Users whose eyes differ turn this part to shift one 10x eyepiece of a microscope, with a focal length of 25 mm, by at least 4 dioptres either way. The eyepiece rests on it by its shoulder, with a 23.2 mm sleeve passing through into a fixed socket. Measured from the slider below, the socket has a 29.7 mm neck up to 9.4 mm, then an M31 x 1 thread up to its end at 12.6 mm; a sheet cover 0.8 mm above the slider must be cleared, and the part must not come off in a student's hand.

Four dioptres need 4 x 25² / 1,000 = 2.5 mm, so the ring travels 3 mm each way, three turns of the 1 mm thread. Its lower edge moves from 1 to 7 mm above the slider and clears the cover by 0.2 mm.

It is turned from aluminium, 37 mm across and 12.8 mm high, and anodised. A lip at the top, bored 23.65 mm, carries the eyepiece and lands on the socket's end at the lower stop. Below the lip, a 31.4 mm relief lets the threading tool run out. With the ring fully down, this leaves just over 1 mm of thread engaged, but the lip then rests on the socket.

An M1.6 screw near the lower edge runs round the neck and meets the socket's thread at the upper stop. It goes in after the ring is screwed on, until it just clears the neck, and is thread-locked there, as it has nothing to tighten against. The 36 grip flutes, 0.7 mm deep, start 3 mm up and leave a plain band for this screw.

CAD program (build123d, mm):

```python
"""Dioptre ring. z = 0 is its lower edge, which stands 1 to 7 mm above the slider."""

import math
from build123d import *

EYEPIECE = 23.25
XY = Plane.XY
XZ = Plane.XZ
FRONT = (0, -1, 0)
CUT = Mode.SUBTRACT
PITCH = {1.6: 0.35, 2: 0.4, 2.5: 0.45, 3: 0.5, 4: 0.7}


def tan(angle):
    return math.tan(math.radians(angle))


def polar(r, angle):
    return r * math.cos(math.radians(angle)), r * math.sin(math.radians(angle))


def facing(at, way, x=None):
    return Location(Plane(origin=at, z_dir=way, x_dir=x))


def outline(points):
    """A polygon; a third number rounds that corner."""
    turn = sum(a[0] * b[1] - b[0] * a[1] for a, b in zip(points, [*points[1:], points[0]]))
    with BuildSketch() as sketch:
        Polygon(*[p[:2] for p in (points if turn > 0 else points[::-1])], align=None)
        for x, y, r in [p for p in points if len(p) > 2 and p[2]]:
            fillet(sketch.vertices().sort_by_distance((x, y, 0))[0], r)
    return sketch.face()


def post(d, start, end, at=(0, 0), plane=XY, draft=0, mode=Mode.ADD):
    """A round boss or hole, d across at its start."""
    way_in = plane.z_dir if end > start else -plane.z_dir
    base, length = Plane(origin=plane.from_local_coords((*at, start)), z_dir=way_in), abs(end - start)
    add(Solid.make_cone(d / 2, d / 2 - length * tan(draft), length, base) if draft else Solid.make_cylinder(d / 2, length, base), mode=mode)


def spin(profile, mode=Mode.ADD):
    return revolve(XZ * outline(profile), Axis.Z, mode=mode)


def steps(z, *lengths):
    """Radii along a shaft from z upward: each length is (d, end), or (d, d at the end, end) for a cone."""
    points = []
    for *d, end in lengths:
        points += [p for p in [(d[0] / 2, z), (d[-1] / 2, end)] if p not in points[-1:]]
        z = end
    return points


def broken(line, side, edge=0.25):
    """Breaks the square corners that a tool reaches from an end; side is 1 outside and -1 in a bore."""
    line = [(line[0][0] - side, line[0][1]), *line, (line[-1][0] - side, line[-1][1])]
    points = []
    for k, (a, (r, z), b) in enumerate(zip(line, line[1:], line[2:]), 1):
        for face, land, rest, sense in ((a, b, line[:k], 1), (b, a, line[k + 1:], -1)):
            if face[1] == z and land[0] == r and side * (r - face[0]) > 0.45 and abs(land[1] - z) > 0.9 and all(side * (r - p[0]) > 0 for p in rest) and (side > 0 or len(rest) == 1):
                points += [(r - side * edge, z), (r, z + sense * edge)][::sense]
                break
        else:
            points.append((r, z))
    return points


def turned(outer, inner=None):
    inner = broken(inner, -1) if inner else [(0, outer[0][1]), (0, outer[-1][1])]
    return spin(broken(outer, 1) + inner[::-1])


def hole(at, along, d, depth, **more):
    return {"at": tuple(at), "along": tuple(along), "d": d, "depth": depth, **more}


def tapped(at, along, size, length, **more):
    """A hole for a screw that goes in by length."""
    pitch = more.get("pitch") or PITCH[size]
    return hole(at, along, round(size - pitch, 2), round(length + 4 * pitch + 0.1, 2), tap=size, tap_depth=round(length + 2 * pitch, 2), **more)


def drill(holes):
    tools = []
    for h in holes:
        r, depth, thread, sink = h.get("ream", h["d"]) / 2, h["depth"], h.get("tap", 0) / 2, h.get("countersink", 0) / 2
        mouth = [(sink, 0.5), (sink, 0), (thread or r, (thread or r) - sink)] if sink else [(thread or r, 0.5)]
        threaded = [(thread, -h["tap_depth"]), (r, -h["tap_depth"])] if thread else []
        profile = [(0, 0.5), *mouth, *threaded, (r, -depth), (0, -depth - r / tan(h.get("angle", 118) / 2))]
        tools.append(Solid.revolve(XZ * outline(profile), 360, Axis.Z).moved(facing(h["at"], -Vector(h["along"]))))
    add(tools, mode=CUT)


DIOPTRE_H = 12.8
DIOPTRE_THREAD = 31
DIOPTRE_DEPTH = 11.6
STOP_D, DIOPTRE_D, DIOPTRE_RELIEF = 1.6, 37, (DIOPTRE_THREAD + 0.4, DIOPTRE_DEPTH - 2, DIOPTRE_DEPTH)
FLUTE_D, FLUTE_FOOT, DIOPTRE_FLUTES = 2.5, 3, [polar(DIOPTRE_D / 2 + 0.55, 10 * k) for k in range(36)]
DIOPTRE_STOP = tapped((0, DIOPTRE_D / 2, 1.6), FRONT, STOP_D, 3.5)  # its screw runs over the socket's neck, up to the thread

with BuildPart() as p:
    relief, start, end = DIOPTRE_RELIEF
    turned(steps(0, (DIOPTRE_D, DIOPTRE_H - 1.6), (DIOPTRE_D, 33.6, DIOPTRE_H)), steps(0, (DIOPTRE_THREAD, start), (relief, end), (EYEPIECE + 0.4, DIOPTRE_H - 0.3), (29.4, 30, DIOPTRE_H)))
    with Locations(DIOPTRE_FLUTES):
        post(FLUTE_D, FLUTE_FOOT, DIOPTRE_H, mode=CUT)
    drill([DIOPTRE_STOP])

result = p.part
```
